- Stands between a plate on a robot's wrist and the palm of a picking gripper. The gripper is taken off here, complete, with a hexagon key.
- Datum: the wrist plate's face, z = 0, z toward the gripper.
- Wrist plate: 78 mm across; recess 38 mm, 2.3 mm deep; four M4 threads on a 68 mm circle from 45°, to be engaged for 6 mm.
- Palm: 62 mm across, with a 23.96 mm pilot 2 mm long. Its four M4 screws, on a 42 mm circle from 0°, reach 6 mm into this part.
- The wrist-side screws must come undone with the palm in place. The gripper's frame crosses two of their axes at z = 42 mm.
- Worst load: a 20 N knock at the fingertips, 170 mm from the datum.
- 600 a year.

Access to the wrist-side screws shapes this part. The palm is 62 mm across and the screws sit on a 68 mm circle, so the short end of an angled key passes its rim, behind the frame. But the heads still overlap the rim by half a millimetre and need room to rise.

I therefore turn a flange, 78 mm across and 12 mm thick, with a 58 mm neck that holds the palm at z = 20. An M4 × 12 sits in a counterbore with 6 mm of metal under its head. Its head tops out at z = 10 and has to rise 6 mm to leave the thread, so it is free 4 mm before it meets the palm.

The neck clears the counterbores by 1.25 mm and still surrounds the palm's four M4 threads. A 37.96 mm pilot centres the wrist side, and the 24 mm bore takes the palm's pilot.

The knock makes only 3.4 N m, so 6061 is ample. Two concentric fits make turning the natural process.

The model, in CadQuery:

```python
"""Adapter."""

import math
import cadquery as cq

PITCH = {2: 0.4, 2.5: 0.45, 3: 0.5, 4: 0.7, 5: 0.8, 6: 1, 8: 1.25}  # ISO 261 coarse
TAP_DRILL = {2: 1.6, 2.5: 2.05, 3: 2.5, 4: 3.3, 5: 4.2, 6: 5, 8: 6.8}
CLEARANCE = {2: 2.4, 2.5: 2.9, 3: 3.4, 4: 4.5, 5: 5.5, 6: 6.6, 8: 9}  # ISO 273 medium
COUNTERBORE = {3: 6, 4: 7.5, 5: 9, 6: 10.5, 8: 14}
DRILL_POINT = 140
LEAD_IN = 0.4  # chamfer on pilots, bores and shaft ends
PILOT_PLAY = 0.04  # comes off a spigot's diameter
CHANGER_D = 78
CHANGER_PILOT = 38
ADAPTER_THICK = 12
ADAPTER_NECK = 58
ADAPTER_LONG = 20
ADAPTER_PCD = 68
ADAPTER_BORE = 24
ADAPTER_GRIP = 6
PALM_THICK = 10
PALM_PCD = 42
PALM_SCREW = 16
GRIPPER_PILOT = 2


def tap_depths(m, screw):
    """Thread and drill depth for a screw that reaches so far in."""
    thread = round(screw + 1.5 * PITCH[m] + 0.05, 1)
    return thread, round(thread + 1.5 * PITCH[m] + 0.1, 1)


def point(d):
    return d / 2 / math.tan(math.radians(DRILL_POINT / 2))


def tapped_hole(m, screw):
    """A blind tapped hole with its mouth on z = 0."""
    thread, drill = tap_depths(m, screw)
    core = TAP_DRILL[m]
    return (
        cq.Workplane("XZ")
        .polyline([
            (0, 0),
            (m / 2, 0),
            (m / 2, -thread),
            (core / 2, -thread),
            (core / 2, -drill),
            (0, -drill - point(core)),
        ])
        .close()
        .revolve(360, (0, 0, 0), (0, 1, 0))
    )


def make_adapter():
    spigot = CHANGER_PILOT - PILOT_PLAY
    flange = (
        cq.Workplane("XY")
        .circle(CHANGER_D / 2)
        .extrude(ADAPTER_THICK)
        .faces("<Z").edges().chamfer(LEAD_IN)
        .faces(">Z").edges().chamfer(1)
    )
    neck = (
        cq.Workplane("XY", origin=(0, 0, ADAPTER_THICK))
        .circle(ADAPTER_NECK / 2)
        .extrude(ADAPTER_LONG - ADAPTER_THICK)
    )
    pilot = cq.Workplane("XY").circle(spigot / 2).extrude(-GRIPPER_PILOT)
    adapter = (
        flange.union(neck).union(pilot)
        .faces(">Z").workplane(origin=(0, 0, ADAPTER_LONG))
        .hole(ADAPTER_BORE)
        .faces("<Z or >Z").edges().chamfer(LEAD_IN)
    )
    adapter = (
        adapter
        .copyWorkplane(cq.Workplane("XY", origin=(0, 0, ADAPTER_THICK)))
        .polarArray(ADAPTER_PCD / 2, 45, 360, 4)
        .cboreHole(CLEARANCE[4], COUNTERBORE[4], ADAPTER_THICK - ADAPTER_GRIP)
    )
    hole = tapped_hole(4, PALM_SCREW - PALM_THICK).val()
    palm_holes = (
        cq.Workplane("XY", origin=(0, 0, ADAPTER_LONG))
        .polarArray(PALM_PCD / 2, 0, 360, 4)
        .eachpoint(lambda loc: hole.moved(loc), useLocalCoordinates=True)
    )
    for tool in palm_holes.vals():
        adapter = adapter.cut(cq.Workplane(obj=tool))
    return adapter


result = make_adapter()
```
